The belly hatch of a toy quadcopter needs a door that carries a 20 x 33 x 7.5 mm cell inside and a 5 g camera outside, and that opens by hand to 60 degrees and stays on; 50,000 a year. From the craft's centre and up from the belly, in mm, the hatch is 23 wide and runs from y -22.7 to 16.3, with a notch 6.4 wide on to y 19.8 in a floor 1 thick, rims 2.1 high beside it and a circuit board at +14.8. A seat 6 wide and open upward, kept shut by the upper shell, takes a 2.4 round bar at y -21.2, height 2.6; the camera hangs by two 1.4 x 6 screws at x ±9.4, y -8, on faces at -5.3 with the heads' seats 1.2 lower, and its lead comes up at x 4.2 to 10.1, y -14.9 to -11.5.

Door, tray, hinge and latch can be one ABS moulding, with nothing to assemble or lose.

The tray's pocket is 20.5 x 33.5 mm. Two barbs reach 0.5 mm over the cell's edges, so it snaps in. The side walls drop towards the back, where fingers take hold of the cell.

The 2.4 mm hinge bar is moulded between two lugs. Two wings on the side walls come down on the hatch's rims at 60 degrees, from 8 mm behind the hinge, and stop the door there.

A short straight latch would be stiff. I fold it into a U, 12.7 mm high, which fits under the board. Its inner leg is 1.1 mm thick, the crown and the outer leg are thicker, and a 0.7 mm barb catches the floor behind the notch. A tab stands 1.8 mm below the belly for the finger.

Two posts reach down to the camera's faces. Windows under the barbs and leaning edges let a two-part mould form everything without slides.

The model, in CadQuery:

```python
"""Battery door, drawn shut. x and y run from the craft's centre; the belly lies at z = 30.5."""

import math
import cadquery as cq

WALL = 0.9
STOUT = 1.3
SKIN = 1  # thickness of the craft's floor, which the latch catches
DRAFT, SHUT_DRAFT = 0.6, 3  # of walls; of edges along which a mould's halves shut on each other
PILOT = 1.1
BOSS = 3
BELLY = 30.5
FLOOR = BELLY + WALL  # of the door
PLAY = 0.1
CAMERA_SCREW_X = 9.4
CAMERA_SCREW_Y = -8
CAMERA_SCREW_SEAT = 24
CAMERA_BOSS_TOP = 25.2
LEAD_HOLE = (4.2, 10.1, -14.9, -11.5)  # x and y of the hole that the camera's plug goes through
CELL = (20, 33, 7.5)
CELL_PLAY = 0.25
HINGE_Y, HINGE_BAR, HINGE_HALF, LUG_W = -21.2, 2.4, 3.2, 3
HINGE_Z = BELLY + STOUT + HINGE_BAR / 2 + PLAY
SADDLE_R = HINGE_Z - BELLY
POCKET_FRONT = HINGE_Y + SADDLE_R + PLAY
POCKET_BACK, POCKET_HALF = POCKET_FRONT + CELL[1] + 2 * CELL_PLAY, CELL[0] / 2 + CELL_PLAY
CELL_TOP = FLOOR + CELL[2]
DOOR_FRONT = POCKET_FRONT - 1.15
DOOR_BACK = POCKET_BACK + 1.1
DOOR_HALF = POCKET_HALF + 0.95
DOOR_OPEN = 60
HATCH_HALF = DOOR_HALF + 0.3
RIM_TOP = 32.6
TRAY_POST, TRAY_SIDE, TRAY_FRONT, TRAY_RAIL = 44.3, 39.7, 36, 34.4  # z of the walls' tops: at the wings, beside the cell, before it, and where it is gripped
POST_BEVEL = 0.6  # at the top of the posts' front corners
WING_R, WING_W = 8, 1.8  # the open door's wings lie on the hatch's rim, from this far behind the hinge
CLIP_Y, CLIP_L, CLIP = 0, 5, 0.5  # two barbs over the cell's round edges
LATCH_W = 6
LATCH_T = 1.1
LATCH_TOP = 43.2
LATCH_GAP = 1.2
BARB = 0.7
LATCH_CROWN, LATCH_R, LATCH_TAB = 1.4, 0.5, 1.9  # the bend's thickness and inside radius; the outer leg's thickness at the barb and tab
LATCH_FRONT = POCKET_BACK + 0.2
LATCH_OUTER, LATCH_UNDER = LATCH_FRONT + LATCH_T + LATCH_GAP, LATCH_TOP - LATCH_CROWN
LATCH_BACK = LATCH_OUTER + LATCH_TAB
CATCH_Y = LATCH_BACK + 0.4


def rib(x0, x1, y0, y1, z0, z1, draft=DRAFT):
    """A rib or block with these sides at z1, which widens toward z0."""
    grow = abs(z1 - z0) * math.tan(math.radians(draft))
    width, depth = abs(x1 - x0), abs(y1 - y0)
    return (
        cq.Workplane("XY", origin=((x0 + x1) / 2, (y0 + y1) / 2, z0))
        .rect(width + 2 * grow, depth + 2 * grow)
        .workplane(offset=z1 - z0)
        .rect(width, depth)
        .loft(ruled=True)
    )


def block(x0, x1, y0, y1, z0, z1):
    return cq.Workplane("XY", origin=(x0, y0, z0)).box(x1 - x0, y1 - y0, z1 - z0, centered=False)


def latch_sides():
    """The room between the U spring's two drafted sides."""
    half, top = LATCH_W / 2, LATCH_W / 2 - (LATCH_TOP + 0.1 - BELLY) * math.tan(math.radians(SHUT_DRAFT))
    return (
        cq.Workplane("XZ")
        .polyline([(half, 0), (half, BELLY), (top, LATCH_TOP + 0.1), (-top, LATCH_TOP + 0.1), (-half, BELLY), (-half, 0)])
        .close()
        .extrude(-50)
    )


def tray_outline(front=0.13):
    """The door's side wall, as y and z: a post for the wing, which leans back by front, a wall along the cell, and a rail where fingers take the cell."""
    step, back = CLIP_Y + CLIP_L / 2 + 1, (TRAY_RAIL - BELLY) * math.tan(math.radians(SHUT_DRAFT))
    return [(DOOR_FRONT, BELLY), (DOOR_BACK, BELLY), (DOOR_BACK - back, TRAY_RAIL), (step + 4, TRAY_RAIL), (step, TRAY_SIDE), (HINGE_Y + 10, TRAY_SIDE),
            (HINGE_Y + 7.3, TRAY_POST), (DOOR_FRONT + front, TRAY_POST), (DOOR_FRONT, HINGE_Z)]


def wing_outline():
    """A wing's y and z with the door shut; its first side lies flat on the rim when the door is open."""
    angle = math.radians(DOOR_OPEN)
    rise = RIM_TOP - HINGE_Z
    foot_y = HINGE_Y + WING_R * math.cos(angle) - rise * math.sin(angle)
    foot_z = HINGE_Z + WING_R * math.sin(angle) + rise * math.cos(angle)
    return [(foot_y, foot_z), (foot_y + (TRAY_POST - foot_z) / math.tan(angle), TRAY_POST), (POCKET_FRONT - 0.3, TRAY_POST), (POCKET_FRONT + 0.2, foot_z + 1)]


def clip_room(s):
    """The tapered room of one of the cell's two barbs, down to the belly."""
    return rib(s * (CELL[0] / 2 - CLIP), s * (POCKET_HALF + 0.2), CLIP_Y - CLIP_L / 2, CLIP_Y + CLIP_L / 2, BELLY, TRAY_SIDE, SHUT_DRAFT)


def clip_window(s):
    """Under a barb, so that it needs no slide."""
    return clip_room(s).intersect(block(-POCKET_HALF, POCKET_HALF, -30, 30, BELLY, FLOOR))


def post_bevel(s):
    """A bevel that grows up a post's front corner, so that the mould's parting leans there."""
    slope = math.tan(math.radians(DRAFT))
    foot, side = cq.Vector(s * (DOOR_HALF + slope * (HINGE_Z - BELLY)), DOOR_FRONT, HINGE_Z), DOOR_HALF + slope * (TRAY_POST - BELLY)
    top = [cq.Vector(s * (side - a), DOOR_FRONT + b, TRAY_POST) for a, b in ((0, POST_BEVEL), (POST_BEVEL, 0))]
    face = cq.Face.makeFromWires(cq.Wire.makePolygon([foot, *top], close=True))
    return cq.Solid.extrudeLinear(face, cq.Vector(s, -1, 1))


lean, tip = math.tan(math.radians(DRAFT)) * (TRAY_POST - BELLY), CELL[0] / 2 - CLIP
section = (
    cq.Workplane("XZ")
    .polyline([(-DOOR_HALF, BELLY), (DOOR_HALF, BELLY), (DOOR_HALF + lean, TRAY_POST), (-DOOR_HALF - lean, TRAY_POST)])
    .close()
    .extrude(30, both=True)
)
door = (
    cq.Workplane("YZ")
    .polyline(tray_outline())
    .close()
    .extrude(HATCH_HALF, both=True)
    .intersect(section)
    .cut(rib(-POCKET_HALF, POCKET_HALF, POCKET_FRONT, POCKET_BACK, 50, FLOOR))
    .cut(rib(-HINGE_HALF, HINGE_HALF, -30, POCKET_FRONT + 0.4, 50, BELLY))
    .cut(rib(2 - POCKET_HALF, POCKET_HALF - 2, -30, 0, 50, TRAY_FRONT))
    .cut(rib(-LATCH_W / 2 - 1.2, LATCH_W / 2 + 1.2, 0, 30, 50, FLOOR))
    .cut(block(*LEAD_HOLE[:2], LEAD_HOLE[2] - 1.4, LEAD_HOLE[3], BELLY, FLOOR))
)
for s in (1, -1):
    door = door.cut(clip_window(s)).cut(post_bevel(s))

for x in (HINGE_HALF + 0.06, -HINGE_HALF - 0.06 - LUG_W):  # lugs
    lug = (
        cq.Workplane("YZ", origin=(x, HINGE_Y, HINGE_Z))
        .moveTo(0, -HINGE_BAR / 2)
        .lineTo(2, -1.9)
        .lineTo(2, 2.6)
        .lineTo(0, HINGE_BAR / 2)
        .threePointArc((-HINGE_BAR / 2, 0), (0, -HINGE_BAR / 2))
        .close()
        .extrude(LUG_W)
    )
    door = door.union(lug)
door = door.union(cq.Workplane("YZ", origin=(0, HINGE_Y, HINGE_Z)).circle(HINGE_BAR / 2).extrude(HINGE_HALF + 0.5, both=True))

for s in (1, -1):
    wing = cq.Workplane("YZ", origin=(s * (DOOR_HALF - 0.3), 0, 0)).polyline(wing_outline()).close().extrude(s * (WING_W + 0.3))
    # a barb over the cell
    barb = ((POCKET_HALF, FLOOR), (POCKET_HALF - 0.07, CELL_TOP - 1.3), (tip, CELL_TOP - 0.5), (tip, CELL_TOP - 0.1), (POCKET_HALF, TRAY_SIDE), (DOOR_HALF - 0.3, TRAY_SIDE), (DOOR_HALF - 0.3, FLOOR))
    clip = (
        cq.Workplane("XZ", origin=(0, CLIP_Y, 0))
        .polyline([(s * x, z) for x, z in barb])
        .close()
        .extrude(CLIP_L, both=True)
        .intersect(clip_room(s))
    )
    door = door.union(wing).union(clip)

# the U spring with its barb and finger tab
inner, outer, back, slant, catch = LATCH_FRONT, LATCH_OUTER, LATCH_BACK, 0.08, BELLY + SKIN + PLAY
spring = [(inner - slant, BELLY), (inner + LATCH_T - slant, BELLY), (inner + LATCH_T + slant, LATCH_UNDER), (outer - slant, LATCH_UNDER),
          (outer + slant, BELLY - 1.8), (back, BELLY - 1.8), (back, catch), (CATCH_Y + BARB, catch), (CATCH_Y + BARB, catch + 0.4), (back - 0.2, catch + 3.2),
          (outer + LATCH_T - slant, LATCH_TOP), (inner + slant, LATCH_TOP)]
profile = (
    cq.Sketch()
    .polygon(spring + spring[:1])
    .vertices(">Y")
    .fillet(LATCH_T + LATCH_R)
    .reset()
    .vertices(cq.selectors.BoxSelector((inner + 1, LATCH_UNDER - 0.01, -1), (outer, LATCH_UNDER + 0.01, 1)))
    .fillet(LATCH_R)
    .reset()
)
latch = cq.Workplane("YZ").placeSketch(profile).extrude(LATCH_W, both=True).intersect(latch_sides())
door = door.union(latch)

boss_height = BELLY - CAMERA_BOSS_TOP
boss_grow = boss_height * math.tan(math.radians(DRAFT))
for x in (CAMERA_SCREW_X, -CAMERA_SCREW_X):
    boss = cq.Solid.makeCone(BOSS / 2 + boss_grow, BOSS / 2, boss_height, cq.Vector(x, CAMERA_SCREW_Y, BELLY), cq.Vector(0, 0, -1))
    pilot = cq.Workplane("XY", origin=(x, CAMERA_SCREW_Y, CAMERA_SCREW_SEAT)).circle(PILOT / 2).extrude(BELLY + 0.1 - CAMERA_SCREW_SEAT)
    door = door.union(boss).cut(pilot)

result = door
```
